- Covers the motor drive and the upright radio aerial at the end of a drone's arm.
- Datum: crossing of arm axis (x outward) and motor axis (z up).
- Metal floor at z -18, with M2.5 threads at x 8, y ±28.
- Drive board at z -15, from x -22 to 28, y ±14.8.
- Aerial board: x 18 to 19.6, y ±6, top at z 84. Its tip must not shake.
- Inner end: a rubber flange at x -23, 32 mm wide at the floor with sides leaning in 3 degrees, top at z 16. Press on it by about 0.4 mm.
- Outer end: a lamp lens, 12.9 mm wide, from the floor to z 20, is bonded in.
- Radio waves must pass. Rain, knocks, rotor vibration. The foot has no gasket and only sheds spray; the boards are varnished, and the floor drains through the opening for the motor's leads.
- 40,000 a year.

The aerial rules out metal and carbon. Unfilled polycarbonate lets radio through and takes knocks. Moulding gives hood and mast in one piece without a seam.

The shape follows what lies inside. A hood 34 mm wide and 35 mm high covers the drive. From it an oval mast rises to z 89, where it is 17 x 22 mm. Everything narrows upward, so the core draws out through the open foot. Walls are 1.4 mm, and down to 1.2 mm on the sloping shoulder under the mast.

At x -23 the hood is open. Inside it is 31.2 mm wide at the floor, against the rubber flange's 32, so it wedges down with 0.4 mm of squeeze on each side and on top.

Under the mast's roof hangs a forked rib. Its mouth is flared and finds the aerial board's tip by itself as the housing goes down. A 1.6 mm board comes 1.44 to 1.76 mm thick, and varnish on both faces adds up to 0.1 mm. In a close slot, 1.63 mm wide at the tip, a thin board would shake by 0.2 mm and a thick one would jam. So the slot is 2 mm wide at its narrowest and takes them all, and silicone holds the tip: a dab goes on it just before the housing is lowered, and fills what the board leaves of the slot. It is a soft neutral-cure silicone of the alkoxy kind, which attacks neither polycarbonate nor copper.

A notch 13 mm wide takes the lens. Two ears, 3.5 mm thick, carry the screws outside the hood. Two shallow flutes run up the hood's flanks.

The part in FreeCAD (millimetres):

```python
"""Front antenna housing."""

import math

import FreeCAD as App
import Part
from FreeCAD import Vector

DRAFT = 1
FINE_DRAFT = 0.6
COVER_WALL = 1.4
PCB = 1.6
FLOOR_Z = -18
HOOD_TOP = 17
HOOD_HALF = 17
HOOD_START = -23
HOOD_SCREWS, HOOD_EAR, HOOD_EAR_WIDTH = [(8, -28), (8, 28)], 3.5, 11
FRONT_TOWER = [(FLOOR_Z, 12, 20, 20), (21, 13.5, 16.5, 17), (30, 14.5, 11.5, 14), (89, 15, 8.5, 11)]  # z, x, half length, half width
LENS_WIDTH, LENS_TOP, LENS_X = 13, 20, 33
TOWER_SEAM, FLUTE, FLUTE_D = 0.5, (-12, 17.5, 0), 7
AERIAL_X = 18
AERIAL_TOP = 84
AERIAL_SLOT = 2  # passes the thickest board with its varnish; soft silicone on the tip fills the rest


def tan(angle):
    return math.tan(math.radians(angle))


SIDES = (-1, 1)


def boss(d, height, position, draft=DRAFT):
    """A round boss that narrows by its draft."""
    return Part.makeCone(d / 2, d / 2 - height * tan(draft), height, Vector(*position))


def rib(length, width, height, position, r=0, draft=DRAFT):
    """A block that narrows by its draft; a negative height hangs down."""
    inset = abs(height) * tan(draft)
    base = outline(length, width, r, 0)
    tip = outline(length - 2 * inset, width - 2 * inset, r - inset if r else 0, height)
    return Part.makeLoft([base, tip], True, True).translated(Vector(*position))


def prism_xz(points, half):
    """An outline on the XZ plane, extruded to both sides of it."""
    points = [Vector(x, -half, z) for x, z in points]
    return Part.Face(Part.makePolygon(points + points[:1])).extrude(Vector(0, 2 * half, 0))


def outline(length, width, r, z):
    x, y = length / 2 - r, width / 2 - r
    centres = [Vector(x, y, z), Vector(-x, y, z), Vector(-x, -y, z), Vector(x, -y, z)]
    if not r:
        return Part.makePolygon(centres + centres[:1])
    arcs = [Part.makeCircle(r, c, Vector(0, 0, 1), 90 * i, 90 * i + 90) for i, c in enumerate(centres)]
    edges = []
    for i, arc in enumerate(arcs):
        following = arcs[(i + 1) % 4]
        edges += [arc, Part.makeLine(arc.Vertexes[-1].Point, following.Vertexes[0].Point)]
    return Part.Wire(edges)


def oval(z, x, half_length, half_width):
    ellipse = Part.Ellipse(Vector(x, half_width, z), Vector(x - half_length, 0, z), Vector(x, 0, z))
    return Part.Wire([ellipse.toShape()])


def housing_body(wall=0):
    """The hood over the drive, and the tower that rises from it."""
    rows = [(z, x, a - wall - 0.01, b - wall) for z, x, a, b in FRONT_TOWER]
    rows[-1] = (rows[-1][0] - wall, *rows[-1][1:])
    if not wall:
        z, x, a, b = rows[2]
        rows[2:2] = [(z - 0.3, x, a + TOWER_SEAM, b + TOWER_SEAM)]

    hood = rib(46, 2 * (HOOD_HALF - wall), HOOD_TOP - FLOOR_Z - wall, (HOOD_START + 8, 0, FLOOR_Z), 0, 3)
    long_edges = [e for e in hood.Edges
                  if e.CenterOfMass.z > HOOD_TOP - wall - 0.01 and abs(e.CenterOfMass.y) > 1]
    hood = hood.makeFillet(7 - wall, long_edges)

    tower = Part.makeLoft([oval(*row) for row in rows], True, True)
    rim = [e for e in tower.Edges if e.CenterOfMass.z > rows[-1][0] - 0.01]
    tower = tower.makeFillet(wall / 2 if wall else 2, rim)

    body = hood.fuse(tower).removeSplitter()
    for side in SIDES:
        body = body.cut(boss(FLUTE_D + 2 * wall, HOOD_TOP + 2, (FLUTE[0], side * FLUTE[1], FLUTE[2] - wall), -3))
    return body


def lens_notch():
    return rib(14, LENS_WIDTH, LENS_TOP - FLOOR_Z, (LENS_X - 2, 0, FLOOR_Z))


def aerial_guide():  # a forked rib under the tower's roof takes the tip of the aerial board
    (roof, x, half, _), tip, slot = FRONT_TOWER[-1], AERIAL_TOP, AERIAL_SLOT / 2
    guide = rib(2 * half - 0.9, 1.8, tip - roof - 6, (x, 0, roof - 1), 0, FINE_DRAFT)
    fork = prism_xz([(-slot - 1.5, -7.5), (slot + 1.5, -7.5), (slot + 0.06, -3), (slot, 1), (-slot, 1), (-slot - 0.06, -3)], 1)
    return guide.cut(fork.translated(Vector(AERIAL_X + PCB / 2, 0, tip)))


housing = housing_body()
ear = rib(HOOD_EAR_WIDTH, 2 * HOOD_SCREWS[1][1] + 8, HOOD_EAR, (HOOD_SCREWS[0][0], 0, FLOOR_Z), 5)
housing = housing.fuse(ear).removeSplitter()
housing = housing.cut(housing_body(COVER_WALL))
housing = housing.fuse(aerial_guide())

# the open end of the hood leans by the fine draft
low, high = FLOOR_Z - 5, HOOD_TOP + 5
housing = housing.cut(prism_xz([
    (HOOD_START - 30, low),
    (HOOD_START + (low - FLOOR_Z) * tan(FINE_DRAFT), low),
    (HOOD_START + (high - FLOOR_Z) * tan(FINE_DRAFT), high),
    (HOOD_START - 30, high),
], 40))

housing = housing.cut(lens_notch())
for x, y in HOOD_SCREWS:
    housing = housing.cut(Part.makeCylinder(2.9 / 2, HOOD_EAR, Vector(x, y, FLOOR_Z)))

result = housing
Part.show(result)
```
